This bracket carries a 28.5 kg servo motor on a robot arm and holds the shaft's front bearing. z runs back from the mounting face.

- Robot: 180 mm square face, pilot 114.3 mm across and 3.2 mm high, four M12 on a 200 mm circle at the corners, with 24 mm washers on the motor's side.
- Frame: starts at z 20, with a 162 mm bore for a 6 mm spigot. Four M10 tie bolts come from behind at (78, 43) and every 90° on; their tips reach z 5 or further.
- Bearing: 23 mm wide, from z 10, in a steel ring 94.1 mm outside and 22.7 mm long. A plate with four M4 on a 105 mm circle clamps it.
- Shaft seal 38 x 62 x 7 mm, against gear grease.
- Loads: 1.9 kN radial and 490 N axial at the bearing, 71 N m.
- The stator's coils, with their insulation, begin at z 38.5.
- 4,000 a year, IP55.

The brief wants a thick, sound flange with strong threads and one true axis through pilot, seal, bearing and spigot. I cast it in A356 in a gravity die, since a 20 mm section tends to be porous when pressure die cast. Both sides are then turned.

The flange is 20 mm thick, which gives the tie bolts at least 15 mm of thread, 1.5 diameters. The corner pads are 18 mm, flat for the washers. Between the bearing hub, 58 mm in radius, and the spigot's rim the metal drops to a 10 mm web with eight ribs of 6 mm, which saves weight and evens the casting.

The ring's seat is bored 94 mm for a press fit. The hub ends at z 32.8, so a bearing of the full 23 mm stands 0.2 mm proud and the plate clamps it. A 6308 may be up to 0.12 mm narrower; with the hub's face at z 32.9 it would lie 0.02 mm below, and the plate wouldn't hold it. At z 32.8, turned within 0.03 mm from the bearing's shoulder, even the narrowest bearing stands at least 0.05 mm proud. The M4 threads are blind, 9.5 mm deep, so that grease finds no way past the seal.

CAD program (build123d, mm):

```python
"""Front bracket."""

import functools
import math
from build123d import *

HALF = 90  # half of the flange's square
LEAD_IN = 0.5
SPIGOT_D, SPIGOT_L, SPIGOT_PLAY = 162, 6, 0.1  # of both brackets, in the frame
PITCH = {2.5: 0.45, 3: 0.5, 4: 0.7, 5: 0.8, 6: 1, 10: 1.5, 12: 1.75}
FLANGE_T, FLANGE_PAD_T, FLANGE_R = 20, 18, 30
FLANGE_DRAFT, FLANGE_STOCK = 1.5, 1
MOUNT_PCD, MOUNT_D, MOUNT_SINK_D = 200, 13.5, 15  # the usual 180 servo flange, for M12
PILOT_D, PILOT_H = 114.3, 3.2  # of the same flange
FRONT_BEARING, FRONT_BEARING_AT = (40, 90, 23), 10  # 6308: bore, outside, width
FRONT_SEAL, FRONT_SEAL_AT = (38, 62, 7), 4.8  # its land is smaller than the bearing's seat, so that the bearing passes it untouched
FRONT_BORE_D, FRONT_RELIEF_D, FRONT_RELIEF_AT = 56, 78, 7
FRONT_INSERT_D = 94
FRONT_HUB_R, FRONT_RIM_R, FRONT_WEB_T = 58, 76.5, 10
FRONT_RIBS, FRONT_RIB_T = 8, 6
RETAINER_AT = FRONT_BEARING_AT + FRONT_BEARING[2]
RETAINER_THREAD = 4
RETAINER_PCD = 105
RETAINER_THREAD_L = 9.5
HUB_FACE_AT = RETAINER_AT - 0.2  # even a bearing that is 0.12 narrow stands proud, so that the retainer clamps it
SIDE_HALF, CORNER_R = 55, 86.5  # the corner recesses that give the mounting bolts room for a key and a washer of 24
BOLT_X, BOLT_Y = 78, 43  # the long bolts stand in a pinwheel


def polar(r, angle):
    return r * math.cos(math.radians(angle)), r * math.sin(math.radians(angle))


def spun(point, angle):
    c, s = polar(1, angle)
    return point[0] * c - point[1] * s, point[0] * s + point[1] * c


def circle_of(pcd, count, first):
    return [polar(pcd / 2, first + 360 * k / count) for k in range(count)]


def slope(length, angle):
    return length * math.tan(math.radians(angle))


BOLTS = [spun((BOLT_X, BOLT_Y), 90 * k) for k in range(4)]
MOUNT_HOLES = circle_of(MOUNT_PCD, 4, 45)
RETAINER_HOLES = circle_of(RETAINER_PCD, 4, 45)


def half_section(points):
    """The (radius, z) outline of a round piece; a third number rounds that corner."""
    with BuildSketch(Plane.XZ) as section:
        Polygon(*[point[:2] for point in points], align=None)
        for r, z, radius in (point for point in points if len(point) > 2):
            fillet(section.vertices().sort_by_distance((r, z))[0], radius)
    return section.sketch


def rounded_outline(points, radius, z=0):
    with BuildSketch(Plane.XY.offset(z)) as outline:
        Polygon(*points, align=None)
        fillet(outline.vertices(), radius)
    return outline.sketch


def block(x0, x1, y0, y1, radius, z=0):
    return rounded_outline([(x0, y0), (x1, y0), (x1, y1), (x0, y1)], radius, z)


def blind_holes(plane, places, d, depth):
    """Threads that run into the metal under a plane, each with the tap drill's hole beyond it."""
    core, floor = (d - PITCH[d]) / 2, depth + drill_past(d)
    with BuildPart() as hole:
        revolve(half_section([(0, 1), (d / 2, 1), (d / 2, -depth), (core, -depth), (core, -floor), (0, -floor - slope(core, 20))]), Axis.Z)
    return [plane.location * Pos(*place) * hole.part for place in places]


def drill_past(d):
    return round(1.5 * PITCH[d] + 0.1, 1)


PILOT_R = PILOT_D / 2 - 0.01
SPIGOT_R = (SPIGOT_D - SPIGOT_PLAY) / 2
FLANGE_TIP_R = 118
SPIGOT_END = FLANGE_T + SPIGOT_L
FRONT_FACE = [(PILOT_R - LEAD_IN, -PILOT_H), (PILOT_R, LEAD_IN - PILOT_H), (PILOT_R, 0), (FLANGE_TIP_R, 0)]
FRONT_SPIGOT = [(FRONT_RIM_R - 2, SPIGOT_END), (SPIGOT_R - 1, SPIGOT_END), (SPIGOT_R, SPIGOT_END - 1), (SPIGOT_R, FLANGE_T), (FLANGE_TIP_R, FLANGE_T)]
FRONT_SEAL_BORE = [(FRONT_SEAL[1] / 2 + 0.4, -PILOT_H), (FRONT_SEAL[1] / 2, 1 - PILOT_H), (FRONT_SEAL[1] / 2, FRONT_SEAL_AT), (FRONT_BORE_D / 2, FRONT_SEAL_AT), (FRONT_BORE_D / 2, FRONT_RELIEF_AT + 1)]
FRONT_BEARING_BORE = [(FRONT_INSERT_D / 2 + 0.3, HUB_FACE_AT), (FRONT_INSERT_D / 2, HUB_FACE_AT - 0.8), (FRONT_INSERT_D / 2, FRONT_BEARING_AT), (FRONT_RELIEF_D / 2 - 1, FRONT_BEARING_AT)]


@functools.cache
def front_casting():
    s = FLANGE_STOCK
    with BuildPart() as casting:
        extrude(block(-HALF, HALF, -HALF, HALF, FLANGE_R, -s), FLANGE_T + 2 * s, taper=FLANGE_DRAFT)
        with BuildSketch(Plane.XY.offset(FLANGE_PAD_T)):  # pads for the mounting bolts' heads
            with PolarLocations(0, 4):
                with Locations((SIDE_HALF + 0.5, SIDE_HALF + 0.5)):
                    Rectangle(HALF, HALF, align=Align.MIN)
            Circle(CORNER_R + 0.5, mode=Mode.SUBTRACT)
        extrude(amount=FLANGE_T, mode=Mode.SUBTRACT)
        revolve(half_section([(0, -PILOT_H - s), (PILOT_R + s, -PILOT_H - s), (PILOT_R + s + 0.2, -s), (0, -s)]), Axis.Z)
        revolve(half_section([(0, FLANGE_T + s), (SPIGOT_R + s + 0.3, FLANGE_T + s), (SPIGOT_R + s, SPIGOT_END + s), (0, SPIGOT_END + s)]), Axis.Z)
        revolve(half_section([(FRONT_HUB_R + 1, FRONT_WEB_T, 3), (FRONT_RIM_R - 0.8, FRONT_WEB_T, 3), (FRONT_RIM_R, SPIGOT_END + s), (FRONT_HUB_R, SPIGOT_END + s)]), Axis.Z, mode=Mode.SUBTRACT)
        revolve(half_section([(0, SPIGOT_END + s), (FRONT_HUB_R, SPIGOT_END + s), (FRONT_HUB_R - 0.4, HUB_FACE_AT + s), (0, HUB_FACE_AT + s)]), Axis.Z)
        with BuildSketch(Plane.XY.offset(FRONT_WEB_T - 1)):
            with PolarLocations((FRONT_HUB_R + FRONT_RIM_R) / 2, FRONT_RIBS):
                Rectangle(FRONT_RIM_R - FRONT_HUB_R + 4, FRONT_RIB_T)
        extrude(amount=FLANGE_T - FRONT_WEB_T, taper=3)
        seat = FRONT_INSERT_D / 2 - s
        revolve(half_section([(0, FRONT_RELIEF_AT), (FRONT_RELIEF_D / 2 - 0.3, FRONT_RELIEF_AT, 2), (FRONT_RELIEF_D / 2, FRONT_BEARING_AT + s), (seat - 0.8, FRONT_BEARING_AT + s, 1.5), (seat, HUB_FACE_AT + s), (0, HUB_FACE_AT + s)]), Axis.Z, mode=Mode.SUBTRACT)
    return casting.part


front, rear = -PILOT_H - 5, RETAINER_AT + 5
with BuildPart() as bracket:
    add(front_casting())
    revolve(half_section([(0, front), (0, FRONT_SEAL_BORE[-1][1]), *FRONT_SEAL_BORE[::-1], *FRONT_FACE, (FLANGE_TIP_R, front)]), Axis.Z, mode=Mode.SUBTRACT)
    revolve(half_section([(0, rear), (0, FRONT_BEARING_AT), *FRONT_BEARING_BORE[::-1], (FRONT_RIM_R - 2, HUB_FACE_AT), *FRONT_SPIGOT, (FLANGE_TIP_R, rear)]), Axis.Z, mode=Mode.SUBTRACT)
    with Locations(*[(x, y, FLANGE_PAD_T) for x, y in MOUNT_HOLES]):
        CounterSinkHole(MOUNT_D / 2, MOUNT_SINK_D / 2, rear, counter_sink_angle=90)
    with Locations(*BOLTS):
        Hole(5, 2 * rear)  # M10
    add(blind_holes(Plane.XY.offset(HUB_FACE_AT), RETAINER_HOLES, RETAINER_THREAD, RETAINER_THREAD_L), mode=Mode.SUBTRACT)

result = bracket.part
```
